- Sets the distance between neighbouring moving vanes in a variable air capacitor, and carries current from one to the next.
- Shaft: 8 mm, with a flat 3.3 mm from its axis that drives the vanes.
- Stack: 21 aluminium vanes, each 0.61 mm thick, at 2.13 mm pitch, clamped between a 12.7 mm collar and a nut.
- Fixed vanes stand midway between the moving ones, with only 0.455 mm of air on each face. They have spacers of their own, of the same length, which may be made together with these.
- The two pitches must stay in step over all 20 spaces.
- The fixed vanes are cut away to 8 mm radius round the shaft.
- Burrs or loose chips would start arcs.
- Dry room air, 15 to 40 C.
- 20 per unit, so 6,000 a year.

The hard part is not the length of one spacer but the sum of twenty. An error of 0.02 mm in each adds up to 0.4 mm, nearly the whole 0.455 mm air gap.

The ring is therefore blanked from 1.52 mm aluminium strip, and the fixed vanes' spacers come from the same strip. If the strip runs thick, both stacks grow together and the vanes stay centred. At 6,000 a year a simple die is worth having.

- **Outside:** 12.7 mm, the same as the collar, so the clamping force runs straight through the stack. It leaves 1.65 mm to the fixed vanes' cut-out, far more than the gap between vanes.
- **Bore:** 8.1 mm and plain round. The shaft's flat has only to drive the vanes, so the spacer can go on at any angle.
- **Web:** 2.3 mm wide, more than the strip's thickness, so it blanks without distorting.
- **Finish:** tumbled to take off the burrs, and left bare to conduct.

The model, in build123d:

```python
"""Load rotor spacer."""

from build123d import *

SHEET = 1.52
VANE_T = 0.61
LOAD_VANES = 20
STACK = LOAD_VANES * (VANE_T + SHEET)  # load spacers of rotor and stator come from one strip, so their pitches agree
COLLAR_D = 12.7
ROTOR_SPACER = (COLLAR_D, 8.1)
UP = (Align.CENTER, Align.CENTER, Align.MIN)


def ring(outside, bore, length):
    with BuildPart() as body:
        Cylinder(outside / 2, length, align=UP)
        Hole(bore / 2)
    return body.part


def spacer_length(vanes):
    return STACK / vanes - VANE_T


result = ring(*ROTOR_SPACER, spacer_length(LOAD_VANES))
```
